To switch a remote on, the user slides a thumb piece that moves a small switch under the front panel. Depths are from the panel's outer face.
- Panel: 1.5 mm thick. Its opening is 15.6 mm long and 6.4 mm wide, pointed toward both ends.
- Switch lever: 2.5 x 2 mm, top at 0.9 mm, in the opening's middle at half travel. It moves 2.5 mm along the opening. The switch's body begins at 4.9 mm.
- The switch alone sets the end positions; the piece must not strike the opening first.
- No gap into the case at either end of travel.
- It must not fall out, and has no fastener of its own.
- 100,000 a year.

The piece rides on the switch's lever and is trapped by the panel, so it needs neither screw nor clip. A socket from below fits the lever with 0.1 mm of play on each side.

The visible part follows the opening's pointed shape, 12.4 x 6 mm. That leaves 3.2 mm of free length for 2.5 mm of travel, so 0.35 mm remains at each end, or 0.25 mm once the socket's play is taken up, and the switch does the stopping. Under the panel a plate 19 mm long and 7.8 mm wide covers the opening. Moved 1.25 mm off centre, and 0.1 mm more by that play, it still reaches 0.35 mm past the opening's end. It lies 0.35 mm below the panel while the piece sits level on the lever. The socket's play lets a push on the ridge tip the piece by about 2°, and then one end of the plate rubs on the panel.

The top stands 0.7 mm proud, with a ridge of another 0.7 mm for the thumb. ABS moulding suits it: everything draws from above or below, and two pockets from behind keep the thick parts from sinking.

The model, in build123d:

```python
"""Power slider, centred on the switch's lever, with x along its travel. z points out of the panel, whose outer face lies at z = 6.5."""

import math
from build123d import *

DRAFT = 0.7  # degrees, on bosses, ribs and bores
PLAY = 0.1  # between moulded pieces that only locate each other
CASE_WALL = 1.5
PANEL_Z = 6.5
SLIDER_L = 12.4
SLIDER_W = 6.0
SLIDER_TRAVEL = 2.5
SLIDER_TOP = 7.2
KEY_FREE = 0.35  # between the plate and the panel, and between the visible part and the opening's end at the end of travel
SLIDER_Z = PANEL_Z - CASE_WALL - KEY_FREE
PCB_TOP = -3.4


def lean(height, draft=DRAFT):
    return abs(height) * math.tan(math.radians(draft))


def rib(x0, x1, y0, y1, tip, root, mode=Mode.ADD, draft=DRAFT):
    """An upright block with that plan at the height tip, which widens by its draft toward the height root."""
    (x0, x1), (y0, y1), grow = sorted((x0, x1)), sorted((y0, y1)), lean(root - tip, draft)
    frame = Plane((x0, y1 if root > tip else y0, tip), x_dir=(1, 0, 0), z_dir=(0, -1 if root > tip else 1, 0))
    add(Solid.make_wedge(x1 - x0, abs(root - tip), y1 - y0, -grow, -grow, x1 - x0 + grow, y1 - y0 + grow, frame), mode=mode)


def inset(points, by):
    """An anticlockwise outline with each side moved inward."""
    out = []
    for a, b, c in zip([points[-1], *points], points, [*points[1:], points[0]]):
        m, n = (Vector(p[1] - q[1], q[0] - p[0]).normalized() for p, q in ((a, b), (b, c)))
        out.append(tuple(Vector(b) + (m + n) * (by / (1 + m.dot(n))))[:2])
    return out


def layer(rings, curves=()):
    """A solid through outlines at their heights; the points between each pair of indices in curves make one spline."""
    wires = []
    for points, z in rings:
        points, edges, k = [Vector(x, y, z) for x, y in [*points, points[0]]], [], 0
        while k < len(points) - 1:
            to = dict(curves).get(k, k + 1)
            edges.append(Edge.make_line(points[k], points[to]) if to == k + 1 else Edge.make_spline(points[k:to + 1], parameters=list(range(to - k + 1))))
            k = to
        wires.append(Wire(edges))
    return Solid.make_loft(wires, ruled=True)


def slider_outline(length, width):
    x, y = length / 2, width / 2
    return [(x - 2, -y), (x, -0.9), (x, 0.9), (x - 2, y), (2 - x, y), (-x, 0.9), (-x, -0.9), (2 - x, -y)]


under = SLIDER_Z
with BuildPart() as slider:
    add(layer([(slider_outline(SLIDER_L, SLIDER_W), under), (inset(slider_outline(SLIDER_L, SLIDER_W), 0.05), SLIDER_TOP - 0.3), (inset(slider_outline(SLIDER_L, SLIDER_W), 0.35), SLIDER_TOP)]))
    rib(-1.5, 1.5, -SLIDER_W / 2 + 0.6, SLIDER_W / 2 - 0.6, SLIDER_TOP + 0.7, SLIDER_TOP, draft=15)
    rib(-SLIDER_L / 2 - SLIDER_TRAVEL - 0.8, SLIDER_L / 2 + SLIDER_TRAVEL + 0.8, -SLIDER_W / 2 - 0.9, SLIDER_W / 2 + 0.9, under, under - 1.2, draft=0)
    rib(-2.4, 2.4, -2.2, 2.2, under - 2, under - 1)
    rib(-1.25 - PLAY, 1.25 + PLAY, -1 - PLAY, 1 + PLAY, PCB_TOP + 9, under - 2, Mode.SUBTRACT)  # rides on the switch's lever, 2.5 x 2
    for hand in (1, -1):
        rib(hand * 2.6, hand * (SLIDER_L / 2 - 1.6), -1.4, 1.4, SLIDER_TOP - 1.2, under - 1.2, Mode.SUBTRACT)

result = slider.part
```
